An ultrasonic probe head rolls 15 degrees each way on this pin, which stands out from a yoke. Measure from the yoke's front face, toward the head. The yoke behind that face is 14.9 mm thick with a 9.98 mm reamed through hole, and the pin must be fast in it. In the head are two polymer bushes with 10.03 mm bores, at 0.1 to 6.1 mm and 14.1 to 20.1 mm; the hole ends at 20.1 mm. A set screw in the head keeps it from coming off: its 2.5 mm dog is centred at 9.1 mm and its tip stops 4.15 mm from the axis. When the crawler is prised off a wall, 800 N acts across the pin's line at 31 mm. Everything there is wet. 60 a year.

With 800 N at 31 mm, the far bush presses on the pin with about 1.6 kN. Bending is 800 × 31 = 24.8 N m at the yoke's face, or about 250 MPa in a 10 mm pin. The groove for the dog is worse: it is 8 mm across at the bottom, and the 15.4 N m there gives about 305 MPa. Soft stainless would yield, and polymer bushes want a hard, smooth partner in water, so the pin is 420 stainless, turned, hardened, ground and passivated.

At 10.00 mm it presses into the yoke with 0.02 mm of interference and runs free in the bushes. It is 34.5 mm long: flush with the yoke's back and 0.5 mm short of the hole's end. The groove is 3 mm wide and clears the dog's tip by 0.15 mm, so the head rolls freely but can't pull off. Both ends are chamfered 0.4 mm to lead in.

CAD program (FreeCAD, mm):

```python
"""Roll pin. z = 0 at the end that lies in the head; the yoke's front face is at z = 19.6."""

import FreeCAD as App
import Part
from FreeCAD import Vector

LEAD_IN = 0.4
BUSH_FLANGE = 1
HEAD_X = (-124, -58)
ROLL_D = 10
ROLL_L = 34.5
ROLL_FLOAT = 0.1
KEEPER_X = -66
DOG_D = 2.5
DOG_PLAY = 0.15
ROLL_GROOVE_D, ROLL_GROOVE_W = 8, 3
YOKE_X = (HEAD_X[1] + BUSH_FLANGE + ROLL_FLOAT, -42)

ROLL_GROOVE = KEEPER_X - DOG_D / 2 - DOG_PLAY - (YOKE_X[1] - ROLL_L)

pin = Part.makeCylinder(ROLL_D / 2, ROLL_L)
pin = pin.makeChamfer(LEAD_IN, [e for e in pin.Edges if isinstance(e.Curve, Part.Circle)])

base = Vector(0, 0, ROLL_GROOVE)
groove = Part.makeCylinder(ROLL_D, ROLL_GROOVE_W, base).cut(
    Part.makeCylinder(ROLL_GROOVE_D / 2, ROLL_GROOVE_W, base)
)

result = pin.cut(groove)
Part.show(result)
```
